Each slot of a small motor's iron core needs insulation between the copper and the steel. A motor has twelve slots, and 10,000 motors a year make 120,000 pieces.

- Slot: 70 mm long and 8 mm deep, 6.8 mm wide at its narrow end and 11 mm at the floor, with floor corners of 1.5 mm radius.
- Contents: 370 enamelled wires of 0.315 mm, pushed in from the narrow end.
- A separate strip closes the narrow end afterwards. Its legs slide in 3 mm deep, between this piece and the wires.
- Voltage to the earthed core: 231 V, from 400 V in star.
- The wires turn sideways beyond the core and must not touch its end edges.
- Temperature: up to 130 °C at the winding, where a switch cuts the power.
- The finished winding is varnished.

The piece is a U of polyester film that follows the slot's two sides and floor and stays open where the wires come in. It is cut on a steel-rule die and folded hot, which suits 120,000 a year.

The film is 0.25 mm thick. About 25 mm of it runs round the slot, so it takes only 6 mm² of the slot's 69 mm² and leaves the rest for copper. The folds match the slot's 1.5 mm corners, so the film lies against the steel and wastes no room there.

The liner is 76 mm long, 3 mm more than the core at each end. The wires therefore leave the slot on film and turn clear of the sheets' sharp edges, and any leakage path from copper to iron has to go round that overhang. The sides run right up to the narrow end, so the closing strip's legs have 3 mm of film to overlap.

The part in OpenSCAD (millimetres):

```openscad
// Slot liner.

$fn = 96;

STACK_L = 70;
SLOTS = 12;
SLOT_TOP = 19;
SLOT_FLOOR = 27;
SLOT_R = 1.5;
TOOTH_W = 3.3;
LINER_T = 0.25;
LINER_OUT = 3;

function slot_side(x, inset = 0) =
    x * tan(180 / SLOTS) - (TOOTH_W / 2 + inset) / cos(180 / SLOTS);

// A slot on +x between parallel teeth, from x = top to its floor.
module slot(top, inset = 0) {
    r = SLOT_R - inset;
    corner_x = SLOT_FLOOR - SLOT_R;
    corner_y = slot_side(corner_x, SLOT_R);
    mouth = slot_side(top, inset);

    hull() {
        polygon([[top, -mouth], [corner_x, 0], [top, mouth]]);
        for (side = [-1, 1])
            translate([corner_x, side * corner_y])
                circle(r);
    }
}

linear_extrude(height = STACK_L + 2 * LINER_OUT, center = true)
    difference() {
        slot(SLOT_TOP);
        slot(SLOT_TOP - 1, LINER_T);
    }
```
